On top of an analyzer stands a rack in which staff lay out test strips. When one of its stands is empty, a loose cover keeps dust out of the grooves.

What the cover meets:

- The stand's top is level, 135 mm wide and 163 mm from front to back, with edges rounded 3 mm.
- Six grooves, 14 mm wide at 20 mm pitch, are centred on it. They are open at the front and end 123 mm behind the front edge.
- The stand's front face slopes outward below the top, by about 1 mm in 8.

What it must do:

- Cover all six grooves and lie without rocking.
- Not slide off backwards when wiped.
- Lift off with one hand, without a catch.

500 a year, indoors, cleaned with the rack.

The grooves take up 114 x 123 mm, so a shallow lid of 124 x 140 mm covers them, when laid on centre, with 5 mm to spare on each side. It is moulded in ABS, 5 mm high with 2 mm walls and 5° of draft.

Its front rim hangs 3 mm over the stand's front edge and so carries nothing there. Two ribs across the underside, 58 mm either side of the middle, reach down to the level of the rim. The front one bears on the lands between the grooves, the rear one on the solid top behind them. The ribs are 1.3 mm thick, about two thirds of the wall, so that they don't leave sink marks on the flat top.

Two tabs, 19 mm wide, hang 4 mm below the front rim. They stand about 1 mm before the stand's edge and stop the cover from sliding back. The sloping face still leaves them roughly 0.8 mm at their tips, so the cover drops on freely. Outside edges are rounded 2.5 mm.

The model, in build123d:

```python
"""Rack cover. Lies on its rim and two ribs. Origin: its middle, level with the rim; the stand's front edge is at y = -67."""

import math
from build123d import *

SIDES = (-1, 1)
DRAFT, EDGE_R, ROOT_R = 1, 2.5, 1.2  # the ribs' draft in degrees (lid and tabs have 5); radii of outside edges and inside corners
RACK_WALL = 2
RACK_COVER = (124, 140, 5)
RACK_TAB, RACK_TAB_X = (19, 4), 31  # two tabs of the cover hang in front of the stand: width, drop
RACK_RIB_T, RACK_RIB_Y = 1.3, 58  # across the cover, each side of its middle


def shifted(points, by, closed=True):
    """An outline moved to the left of its way: inward, if it runs anticlockwise."""
    points = [Vector(p) for p in points]
    ways = [(b - a).normalized() for a, b in zip(points, points[1:] + points[:closed])]
    lefts = [Vector(-way.Y, way.X) for way in ways]
    pairs = zip([lefts[-1 if closed else 0], *lefts], lefts if closed else [*lefts, lefts[-1]])
    return [tuple(p + (a + b) * (by / (1 + a.dot(b))))[:2] for p, (a, b) in zip(points, pairs)]


def turns_left(a, b, c):
    return (Vector(b) - Vector(a)).cross(Vector(c) - Vector(b)).Z > 0


def outline(points, plane=Plane.XY, radius=0, notch=0):
    """radius rounds the corners; notch, if given, the re-entrant ones of an anticlockwise outline."""
    with BuildSketch(plane) as shape:
        Polygon(*points, align=None)
        if notch:
            for a, b, c in zip(points[-1:] + points, points, points[1:] + points):
                fillet(shape.vertices().sort_by_distance((*b, 0))[0], radius if turns_left(a, b, c) else notch)
        elif radius:
            fillet(shape.vertices(), radius)
    return shape.sketch


def drafted(points, bottom, top, angle=DRAFT, radius=0, edge=0, notch=0):
    """A prism on an anticlockwise outline at the bottom that narrows towards the top. edge rounds its top."""
    lean = abs(top - bottom) * math.tan(math.radians(angle))
    with BuildPart() as prism:
        loft([outline(shifted(points, by), Plane.XY.offset(z), radius and radius - by, notch and notch + by) for z, by in ((bottom, 0), (top, lean))], ruled=True)
        if edge:
            fillet(prism.edges().filter_by_position(Axis.Z, top - 0.01, top + 0.01), edge)
    return prism.part


def rectangle(width, height, x=0, y=0):
    return [(x - width / 2, y - height / 2), (x + width / 2, y - height / 2), (x + width / 2, y + height / 2), (x - width / 2, y + height / 2)]


width, length, height = RACK_COVER
with BuildPart() as cover:
    add(drafted(rectangle(width, length), 0, height, 5, 4, EDGE_R))
    add(drafted(rectangle(width - 2 * RACK_WALL, length - 2 * RACK_WALL), 0, height - RACK_WALL, 5, 2, ROOT_R), mode=Mode.SUBTRACT)
    for side in SIDES:
        add(drafted(rectangle(RACK_TAB[0], RACK_WALL, side * RACK_TAB_X, (RACK_WALL - length) / 2), 0, -RACK_TAB[1], 5))
        add(drafted(rectangle(width - RACK_WALL, RACK_RIB_T, 0, side * RACK_RIB_Y), height - RACK_WALL, 0))

result = cover.part
```
